This lever joins a syringe dispenser's filling knob to its carriage and locks the tip's piston there. In mm, with the carriage down: x from centre, y back from the tip's axis, z above the handle's foot.

- Carriage: gap 4.9 wide, 2 mm pivot pin at y 8, z 27, and a curved slot for a 2 mm cross pin at y −3.5, z 49. A bridge, underside z 51.5, has a round end at y 1.2 to click behind.
- Piston: 7.5 ring, underside z 20, over a 4.2 neck 2.5 high.
- Case rails, x ±4.15 to 5.4, faces y −4.6 and 6.2: must keep the raised lever shut.
- Face: slot 6 wide at y −16.5, lower end z 35, stops the lever 25° open.
- Knob: socket 4.2 × 4.7, z 46.7 to 51.4, reaching y −24.5, with 0.25 side beads at y −22.5; 20 N up or down at y −31.

15 to 40 °C; 20,000 a year.

A knob 31 mm in front of the piston bends this lever at every filling, so I mould it in PA6-GF30, which is strong and tough.

The knob sits on a stem with a 1.2 mm slit, which lets it squeeze past the knob's snap beads. The slit's root is the weak section: 20 × 13.5/(3.1 × 4.8²/6) = 23 MPa, well within the material. The lever's top edge lies under the carriage's bridge, so lifting doesn't depend on the pivot pin alone.

Below the pivot, a claw reaches 1.4 mm under the piston's ring. A 10.2 mm wide heel runs on the rear rails and a pressed-in cross pin on the front ones, each with 0.1 mm of play. Once raised, the lever can't open. Pushing the knob down loads each with about 20 × 31/34 = 18 N.

A window holds a spring and a 4 mm roller that clicks behind the bridge. Its lips leave 3.7 mm, so the roller stays in when the lever is out.

CAD program (CadQuery, mm):

```python
"""Locking lever. Guide pin and heel hold it shut on the rails until the piston is home. A sprung roller in its window clicks behind the carriage's bridge."""

import cadquery as cq
from math import atan2, cos, degrees, hypot, radians, sin, sqrt, tan

DRAFT = 0.6
PLAY = 0.25
PIN_PRESS = 0.02
FACE = -16.5
LONG_SLOT = (35, 103.5)
KNOB_GAP = 0.4
BEAD = 0.25
BEAD_L = 3
BEAD_Y = -22.5
RACK_BACK = -11.4
PIN_D = 2
CARRIAGE_W = 10.4
CARRIAGE_Z = (14, 53.5)
BRIDGE_Z = 51.5
SOCKET = (-5, 4)
LEVER_Y, LEVER_Z, LEVER_T, LEVER_SWING, HUB_R, SHOE_Y, SHOE_Z, HEEL_Y, HEEL_Z = 8, 27, 4.4, 25, 2.5, -3.5, 49, 6.1, (13.6, 16)
ROLLER_D, NOSE_Y, CLICK_FLANK, CLICK_ROOM = 4, 1.2, 40, 7.2
TENON_W, TENON_Z, TENON_END, TENON_SLIT = 4.2, (46.7, 51.4), -24.5, 1.2
FLANGE_Z = (6, 10)
NECK_D = 4.2
HEAD_H = 13
RINGS = [(2.6, 4.5), (5.5, 7.5), (10, 12)]


def swung(point, about, angle):
    """A (y, z) point, turned about another so that what lies above that one comes forward."""
    y, z, a = point[0] - about[0], point[1] - about[1], radians(angle)
    return (about[0] + y * cos(a) - z * sin(a), about[1] + y * sin(a) + z * cos(a))


HEAD_TOP = FLANGE_Z[1] + HEAD_H
PIVOT = (LEVER_Y, LEVER_Z)
NOSE_R = (CARRIAGE_Z[1] - BRIDGE_Z) / 2
NOSE = (NOSE_Y - LEVER_Y, BRIDGE_Z + NOSE_R - LEVER_Z)  # the round end of the carriage's bridge, and the roller behind it, from the lever's pivot
NOSE_REACH = hypot(*NOSE)
INWARD = 1 - (NOSE_R + ROLLER_D / 2) / NOSE_REACH
ROLLER = swung((NOSE[0] * INWARD, NOSE[1] * INWARD), NOSE, CLICK_FLANK)
ROLLER_REACH = hypot(*ROLLER)
CLICK_LEAN, CLICK_FLOOR = degrees(atan2(-ROLLER[0], ROLLER[1])), ROLLER_REACH - ROLLER_D / 2 - CLICK_ROOM


def rib(x0, x1, z0, z1, top, root):
    """A drafted bar along y, of that size at y = top. Subtracted, it is a pocket with its floor there."""
    width, height, growth = x1 - x0, z1 - z0, 2 * abs(root - top) * tan(radians(DRAFT))
    return (
        cq.Workplane("XZ", origin=((x0 + x1) / 2, top, (z0 + z1) / 2))
        .rect(width, height)
        .workplane(offset=top - root)
        .rect(width + growth, height + growth)
        .loft(ruled=True)
    )


def cross_hole(y, z, d):
    return cq.Workplane("YZ").center(y, z).circle(d / 2).extrude(20, both=True)


def across(points, width):
    """A side profile of (y, z) points, extruded evenly about x = 0."""
    return cq.Workplane("YZ").polyline(points).close().extrude(width / 2, both=True)


def bead_groove(x, z):
    """The groove, in a face at x, that a knob's bead snaps into."""
    section = [(-BEAD, -0.2), (-BEAD, 0.2), (BEAD, 1.2), (BEAD, -0.7)]
    return (
        cq.Workplane("XY", origin=(x, BEAD_Y, z - BEAD_L / 2))
        .polyline(section)
        .close()
        .extrude(BEAD_L)
    )


def tenon():
    x, (low, high) = TENON_W / 2, TENON_Z
    groove = bead_groove(x + 0.02, (low + high) / 2)
    return rib(-x, x, low, high, TENON_END, -16).cut(groove).cut(groove.mirror("YZ"))


def tenon_slit():
    return rib(-TENON_SLIT / 2, TENON_SLIT / 2, TENON_Z[0] - 1, TENON_Z[1] + 1, FACE - 1, -50)


def under(y):
    return (y, LEVER_Z + (LONG_SLOT[0] - LEVER_Z - (y - LEVER_Y) * sin(swing)) / cos(swing))  # swung out, this edge lies on the slot's end


def radial(u, r):
    return swung((LEVER_Y + u, LEVER_Z + r), PIVOT, CLICK_LEAN)


swing, shoulder, claw_top, claw_tip, arm = radians(LEVER_SWING), FACE - KNOB_GAP, FLANGE_Z[1] + RINGS[2][0] - 0.1, NECK_D / 2 + 0.2, SOCKET[1] + PLAY
heel = [(arm, HEEL_Z[0]), (HEEL_Y - 0.5, HEEL_Z[0]), (HEEL_Y, HEEL_Z[0] + 0.5), (HEEL_Y, HEEL_Z[1] - 0.6), (HEEL_Y - 0.5, HEEL_Z[1]), (arm, HEEL_Z[1])]
claw = [(arm, claw_top), (claw_tip + 0.3, claw_top), (claw_tip, claw_top - 0.3), (claw_tip, claw_top - 1.4), (arm, claw_top - 2.45)]  # it rises into the piston's groove
rim, half, seat = NOSE_REACH - NOSE_R - 0.22, ROLLER_D / 2 + 0.05, ROLLER_REACH + 0.2
lips = sqrt(ROLLER_D ** 2 / 4 - (rim - seat) ** 2)  # they keep the roller in when the lever is out
side = [(half - 0.25, CLICK_FLOOR), (half, CLICK_FLOOR + 0.25), (half, seat + 0.4), (lips, rim), (lips, rim + 2)]
outline = [
    *claw, *heel[:3], (HEEL_Y + 0.5, HEEL_Z[1]), (LEVER_Y + 1, LEVER_Z - 6), (LEVER_Y + HUB_R, LEVER_Z), (LEVER_Y + HUB_R - 0.2, LEVER_Z + 14.5),
    radial(half + 1.7, rim - 0.2), radial(half, rim), radial(-half, rim), (SHOE_Y, BRIDGE_Z - 0.2), (RACK_BACK + 2, BRIDGE_Z), (shoulder, BRIDGE_Z), under(shoulder),
    under(-8), (arm + 0.6, LEVER_Z + 4), (LEVER_Y - HUB_R, LEVER_Z), (arm, HEAD_TOP - 0.5),
]
window = [radial(u, r) for u, r in side] + [radial(-u, r) for u, r in side[::-1]]

lever = (
    across(outline, LEVER_T)
    .union(across(heel, CARRIAGE_W - 0.2))
    .union(tenon())
    .cut(tenon_slit())
    .cut(across(window, 10))
    .cut(cross_hole(*PIVOT, PIN_D + 0.1))
    .cut(cross_hole(SHOE_Y, SHOE_Z, PIN_D - PIN_PRESS))
)

result = lever
```
